Two solder-feed rollers are tied together by a pair of equal gears, one on each. The difficulty is that their distance changes with the wire.

The centres stand 19.0 mm apart when empty, 19.2 to 19.8 mm with wire of 0.6 to 1.2 mm, and 20.4 mm with the lever held fully open. The drive must stay continuous with any wire, and the teeth must not leave mesh even at 20.4 mm.

Each roller offers a seat 10.04 mm in diameter and 3 mm long, ending at a shoulder 16 mm in diameter; the gear is pressed on. At 19.0 mm the tips must pass the other roller's shoulder. Torque reaches 0.42 N m if the wire jams; otherwise the gears run at about 53 rpm, dry, with flux dust. With two in each machine we need 600 a year.

Module 1 with 19 teeth gives exactly 19 mm between centres when closed. Standard tips of 21 mm would fail with thick wire: at 19.8 mm the contact ratio falls to 0.85 and the drive stutters. I lengthen the teeth to 21.3 mm over the tips, which gives 1.04. At 20.4 mm they still overlap by 0.9 mm.

Longer tips cost clearance: closed, they stand 0.1 mm off the other gear's root, and 0.35 mm off the 16 mm shoulder.

The face is 3 mm wide, the full seat. At 0.42 N m the tooth force is 44 N, and bending is about 44 / (3 x 1 x 0.31) = 47 N/mm², light for brass. C360 cuts cleanly and runs dry at this speed. The 10 mm bore leaves 3.25 mm under the teeth and presses on with 0.04 mm. The blank is turned to its tip diameter, and a standard hob cuts the teeth.

CAD program (CadQuery, mm):

```python
"""Feed gear."""

import math
import cadquery as cq

GEAR_MODULE = 1
GEAR_TEETH = 19
GEAR_W = 3
GEAR_TIP_D = 21.3  # long teeth, which keep a pair in contact while the thickest wire parts the rollers
GEAR_BACKLASH = 0.1

pitch_r = GEAR_MODULE * GEAR_TEETH / 2
base_r, root_r, tip_r = pitch_r * math.cos(math.radians(20)), pitch_r - 1.25 * GEAR_MODULE, GEAR_TIP_D / 2


def flank(r, side, tooth):
    press = math.acos(min(base_r / r, 1))
    half = (math.pi * GEAR_MODULE / 2 - GEAR_BACKLASH) / (2 * pitch_r) + math.tan(math.radians(20)) - math.radians(20) - math.tan(press) + press
    angle = 2 * math.pi * tooth / GEAR_TEETH + side * half
    return r * math.cos(angle), r * math.sin(angle)


gear = cq.Workplane("XY", origin=(0, 0, 0.5)).moveTo(*flank(root_r, 1, -1))
for k in range(GEAR_TEETH):
    gear = (
        gear.lineTo(*flank(root_r, -1, k))
        .lineTo(*flank(base_r, -1, k))
        .threePointArc(flank(pitch_r, -1, k), flank(tip_r, -1, k))
        .lineTo(*flank(tip_r, 1, k))
        .threePointArc(flank(pitch_r, 1, k), flank(base_r, 1, k))
        .lineTo(*flank(root_r, 1, k))
    )
gear = gear.close().moveTo(0, 0).circle(5).extrude(GEAR_W)

result = gear
```
